- Insulates and steadies a live copper bar where it leaves a steel case.
- Datum: outer face of the case plate, at the centre of its window.
- Plate: 1.5 mm thick, window 33.6 × 19.2 mm. The bar, 30 × 5 mm, passes squarely through the centre, its 30 mm along the window's long side.
- Outside, a cabinet link on the bar ends 12.5 mm from the plate. Inside, a transformer starts 11 mm from the datum.
- Electrical: 440 V; at least 5.5 mm in air and 6.3 mm along surfaces from bar to plate.
- Force: the bar may press on it with 150 N, across either its width or its thickness.
- Some collars carry a phase label of 11.5 × 8 mm, to be read from the front of the unit, which the bar's flat side faces.
- The bar may reach 110 °C. The material must not feed a flame.
- It is fitted by hand, before the plate slides over the bar.
- Quantity: 18,000 a year.

At 18,000 a year a moulded part that snaps in without screws is worth its tool. Glass-filled PA6 of class V0 stays stiff on a hot bar.

The window leaves only 1.8 mm beside the bar, so distance has to come from length. A neck runs 8 mm in from the datum, 6.5 mm past the plate, and a hood stands 11.5 mm out. Any path from bar to plate must go round one of them.

The hood slopes from 22 to 8.6 mm deep, which gives the label a face turned to the front. Inside it is hollow, to keep the walls even. A lip at the top guides the bar with 0.2 mm of play a side. Four ribs, 1.4 mm thick, carry pressure on the bar's flat faces to the neck at the plate.

Two barbs, 10 mm wide, catch 0.5 mm behind the window's long edges. Slides in the mould form them.

The model, in CadQuery:

```python
"""Collar. Stands on the plate at z = 0; its neck snaps through the window."""

import math
import cadquery as cq

SIDES = (-1, 1)
T = 1.5  # thickness of the case plate
BAR_W = 30
BAR_T = 5
COLLAR, COLLAR_H, COLLAR_NECK, COLLAR_RIB_X, BARB, HOOD = (33.4, 19), 11.5, 8, 12.8, 0.6, (22, 8.6)


def corners(x, y):
    return [(i * x, j * y) for i in SIDES for j in SIDES]


def drafted(w, l, z0, z1, draft=0.5, at=(0, 0)):
    """A block of w x l at z0 that narrows toward z1."""
    shrink = abs(z1 - z0) * math.tan(math.radians(draft))
    return (
        cq.Workplane("XY", origin=(*at, z0))
        .rect(w, l)
        .workplane(offset=z1 - z0)
        .rect(w - 2 * shrink, l - 2 * shrink)
        .loft(ruled=True)
    )


def collar_hood():
    """The sloping hood above the plate, with a rib at each end."""
    w = COLLAR[0]
    hood = cq.Workplane("XY").rect(w, HOOD[0]).workplane(offset=COLLAR_H).rect(w - 0.8, HOOD[1]).loft()
    ribs = cq.Workplane("XY").rect(w + 3, 10).workplane(offset=COLLAR_H).rect(w - 0.4, 8.2).loft()
    return hood.union(ribs)


(w, l), slot = COLLAR, (BAR_W + 0.4, BAR_T + 0.4)

# neck and barbs
neck = drafted(w, l, 0, -COLLAR_NECK)
barbs = (
    cq.Workplane("YZ")
    .polyline([(l / 2 - 0.3, -T - 0.2), (l / 2 - 0.3, -T - 3), (l / 2 + BARB, -T - 0.7), (l / 2 + BARB, -T - 0.2)])
    .close()
    .extrude(5, both=True)
)
collar = collar_hood().union(neck).union(barbs).union(barbs.mirror("XZ"))

opening = (
    cq.Workplane("XY", origin=(0, 0, -COLLAR_NECK))
    .rect(slot[0] + 0.5, l - 2.8)
    .workplane(offset=COLLAR_NECK)
    .rect(slot[0] + 0.3, l - 3.2)
    .workplane(offset=COLLAR_H - 1.5)
    .rect(slot[0] + 0.05, slot[1] + 0.1)
    .workplane(offset=1.5)
    .rect(*slot)
    .loft(ruled=True)
)
for at in corners(COLLAR_RIB_X, slot[1] / 2 + 4.1):  # ribs pass a cable's side load from the bar to the plate
    opening = opening.cut(drafted(1.4, 8, COLLAR_H - 1.5, -T - 1, at=at))

result = collar.cut(opening)
```
